This is the knob a child pushes and pulls to work the brake of a toy engine. It sits on the rear end of a flat steel rod, just behind the cab.

The rod ends in a tang 1.6 mm high, 1.2 thick and 5.5 long, blanked and tumbled, so its edges vary a little. The knob goes on last, after the rod has been threaded through the finished body, and its centre should come level with the tang's end. The cab side's rear edge is 11 mm ahead of that point with the brake off, and the rod moves up to 4 mm toward it. Normal use is 10 N either way. It must not come off under a 90 N pull, as it is small enough to swallow. It gets the engine's black finish, lead-free. 8,000 a year.

A plain 7.5 mm sphere has no edges, is easy to push and can still be pinched for the pull. With the brake on it stays about 3 mm short of the cab.

Fixing it is the real question. A press fit on a tumbled tang would come out tight on one and loose on the next, so the ball is soldered. Its socket is a round hole 2.2 mm wide. The tang is 2.0 mm across its corners, so it has 0.1 mm to spare there whatever its edges are like. With the body held nose up and the ball under it, mouth up, lead-free solder fills the rest. The hole is 3.8 mm deep to the shoulder of the drill's point, so the tang bottoms just past the centre and sets the ball's place without a gauge. The lap is 5.6 × 3.8 = 21 mm², and 90 N loads it to only 4 MPa.

The ball is cold-headed from soft steel wire, and the hole is drilled after heading. A socket in the tang's own shape, 1.8 × 1.4 mm, can't be sunk in the second blow. It would be 3.8 / 1.4 = 2.7 times as deep as it is wide, where headed sockets seldom pass 1.5, and so slim a punch would soon break. The ball is enamelled after soldering, which covers the joint too.

The model, in CadQuery:

```python
"""Ball. Soldered on the rod's tang, which bottoms in its socket, and enamelled afterwards."""

import cadquery as cq

ROD_T = 1.2
ROD_TANG = 1.6
BALL_D = 7.5
BALL_SOCKET_D, BALL_SOCKET_DEPTH = (ROD_TANG**2 + ROD_T**2) ** 0.5 + 0.2, 3.8  # drilled after heading; it clears the tang's corners, and solder fills the rest
DRILL_POINT = 0.3  # the point's length, as a share of the drill's width

shoulder = BALL_D / 2 - BALL_SOCKET_DEPTH
socket = (
    cq.Workplane("XZ")
    .polyline([(0, BALL_D), (BALL_SOCKET_D / 2, BALL_D), (BALL_SOCKET_D / 2, shoulder), (0, shoulder - DRILL_POINT * BALL_SOCKET_D)])
    .close()
    .revolve(360, (0, 0, 0), (0, 1, 0))
)

result = cq.Workplane("XY").sphere(BALL_D / 2).cut(socket)
```
